- A fitter without electricity gives this a quarter turn with a screwdriver. It lifts the plunger of a pilot valve, and stays where it is put.
- Datum: the axis of a 5 mm blind bore in an aluminium block, with depths from the block's top face. The bore is 16.1 mm deep.
- The sprung steel plunger, 7 mm across, points at the bore from the side. Its edge starts at depth 14.5. Shut, its end face stands 1.85 mm from the bore's axis; it must be lifted to 2.45 mm. Turned back, the override must not touch it.
- A 2 mm pin crosses the bore at depth 3.5, parallel to the plunger, with its centre 2.5 mm off the axis, on the right as seen from the plunger with the block's top face up.
- Air at up to 8 bar fills the bore's inner end and pushes outward with 19.6 mm² x 0.8 MPa = 16 N. It must not leak.
- 3,000 a year, 0 to 60 °C, hosed down.

The lift sets the diameter. The plunger presses the override against the bore's far wall, 2.5 mm from the axis, and needs its near side at 2.45 mm, so the shank is 4.95 mm.

- **Cam:** a flat 1 mm off the axis, along the last 4 mm. Facing the plunger, it stays 0.85 mm clear; a quarter turn brings the round there instead. The tip ends at 15.8 mm, which puts 1.3 mm of it under the plunger's edge.
- **Neck:** two flats at right angles, joined by an arc, run 0.03 mm from the pin. The arc lets it turn and each flat ends the quarter turn. The neck's ends hold it in against the 16 N.
- **Seal:** a 1 mm O-ring on a 3.35 mm root has 0.825 mm of room, a squeeze of about 17 per cent.
- **Head:** 7 mm across, with a 1 mm screwdriver slot.

It is turned from acetal bar, which slides easily on aluminium and steel, and then milled. A mould would have to part along its length, which leaves a seam across the seal's groove.

The model, in build123d:

```python
"""Manual override."""

from build123d import *

CUT = Mode.SUBTRACT
ON, UNDER = (Align.CENTER, Align.CENTER, Align.MIN), (Align.CENTER, Align.CENTER, Align.MAX)
OVERRIDE_BORE, OVERRIDE_D, OVERRIDE_L, OVERRIDE_HEAD = 5, 4.95, 15.8, (7, 3)
OVERRIDE_FLAT, OVERRIDE_GROOVE = (1, 4), (3.35, -8.5, 1.4)  # a quarter turn brings the round under the plunger in place of the flat
KEEPER, KEEPER_X, KEEPER_DOWN = (2, 12), 2.5, 3.5  # a cross pin keeps the override in and ends its turn both ways


def revolved(points, axis=Axis.Z, mode=Mode.ADD):
    """Revolves (radius, height) points; a third number rounds that corner."""
    with BuildSketch(Plane.XZ if axis == Axis.Z else Plane.XY) as half:
        add(outline(points))
    revolve(half.sketch, axis, mode=mode)


def outline(points):
    with BuildSketch() as sketch:
        Polygon(*[p[:2] for p in points], align=None)
        for x, y, r in (p for p in points if len(p) == 3):
            fillet(sketch.vertices().sort_by_distance((x, y, 0))[0], r)
    face = sketch.face()
    return face if face.normal_at().Z > 0 else -face


def grooves(rows, outside):
    for root, start, width in rows:
        revolved([(root / 2, start), (outside, start), (outside, start + width), (root / 2, start + width)], mode=CUT)


def override_neck():
    """Two flats and the arc between them, which run on the keeper."""
    r = KEEPER_X - KEEPER[0] / 2 - 0.03
    with BuildSketch() as sketch, Locations((r, r)):
        RectangleRounded(OVERRIDE_BORE + 1, OVERRIDE_BORE + 1, r, align=Align.MAX)
    return sketch.face()


r, (head, high) = OVERRIDE_D / 2, OVERRIDE_HEAD
with BuildPart() as part:
    revolved([(0, -OVERRIDE_L), (r - 0.2, -OVERRIDE_L), (r, 0.2 - OVERRIDE_L), (r, 0.2), (head / 2, 0.2), (head / 2, high), (0, high)])
    grooves([OVERRIDE_GROOVE], head)
    with BuildSketch(Plane.XY.offset(-KEEPER_DOWN)):
        Circle(head / 2)
        add(override_neck(), mode=CUT)
    extrude(amount=KEEPER[0] / 2 + 0.1, both=True, mode=CUT)
    with Locations((0, -OVERRIDE_FLAT[0] - head / 2, -OVERRIDE_L)):
        Box(head, head, OVERRIDE_FLAT[1], align=ON, mode=CUT)
    with Locations((0, 0, high)):
        Box(2 * head, 1, 1, align=UNDER, mode=CUT)

result = part.part
```
